A turntable's pitch frame has a motor in one roll housing and locking parts under it. Three like weights, stacked in the opposite housing, restore the balance.

Datum: the housing's floor, on the roll axis, y up.

- Needed together: 1.9 kg, centred 40 to 45 mm above the axis.
- Posts on the floor: M4, 15 mm tall, at x = ±82, y = 22 and x = ±66, y = 50.
- Housing: walls at x = ±93 and y = 75, upper corners cut from (49, 75) to (93, 49). The lid is 51 mm above the floor, and screw heads need 4 mm.
- Keep clear: a slip ring of 37 mm radius, its tab reaching x = -47 between y = ±12, and a 12 mm cable along y = 0.
- The frame turns right over, at 200°/s.
- 60 weights a year.

Between the posts and the lid, less the screw heads, there are 32 mm. Three plates of 10 mm fill 30 of them, and steel is needed: the same stack in aluminium would weigh only about 0.65 kg.

The shape is what the housing leaves, an arch 182 mm wide and 65 mm high. It follows the cut corners with about 2 mm to spare. Its legs end at y = 8, 2 mm above the cable, and the inside passes the slip ring by 3 mm and the tab by 2.

Its area of about 8,150 mm² gives 8,150 x 10 x 7.85e-6 = 0.64 kg each, or 1.9 kg for three, centred 43 mm above the axis.

A laser cuts the outline from 10 mm S235 plate without tooling. Four 4.5 mm holes take long screws through the stack, and zinc keeps rust out of the housing.

The part in FreeCAD (millimetres):

```python
"""Balance weight. x and y run from the roll axis; z = 0 is the weight's underside, which lies 15, 25 or 35 above the housing's floor."""

import FreeCAD as App
import Part
from FreeCAD import Vector

CLEARANCE = {3: 3.4, 4: 4.5, 5: 5.5, 6: 6.6, 8: 9, 10: 11}


def grid_of(xs, ys):
    return [(x, y) for y in ys for x in xs]


def both(v):
    return (-v, v)


WEIGHT_T = 10
WEIGHT_R = 5
WEIGHT_ARCH, WEIGHT_SCREWS = [(24, 40), (54, 8), (91, 8), (91, 48), (48, 73)], grid_of(both(82), [22]) + grid_of(both(66), [50])


def mirrored(half):
    """The outline whose right half is given from the bottom up."""
    return [*half, *[(-x, y) for x, y in reversed(half) if x]]


points = [Vector(x, y, 0) for x, y in mirrored(WEIGHT_ARCH)]
outline = Part.makePolygon(points + points[:1])
weight = Part.Face(outline).extrude(Vector(0, 0, WEIGHT_T))
corners = [e for e in weight.Edges if e.BoundBox.ZLength > WEIGHT_T / 2]
weight = weight.makeFillet(WEIGHT_R, corners)

holes = [Part.makeCylinder(CLEARANCE[4] / 2, WEIGHT_T, Vector(x, y, 0)) for x, y in WEIGHT_SCREWS]
weight = weight.cut(holes)

result = weight
Part.show(result)
```
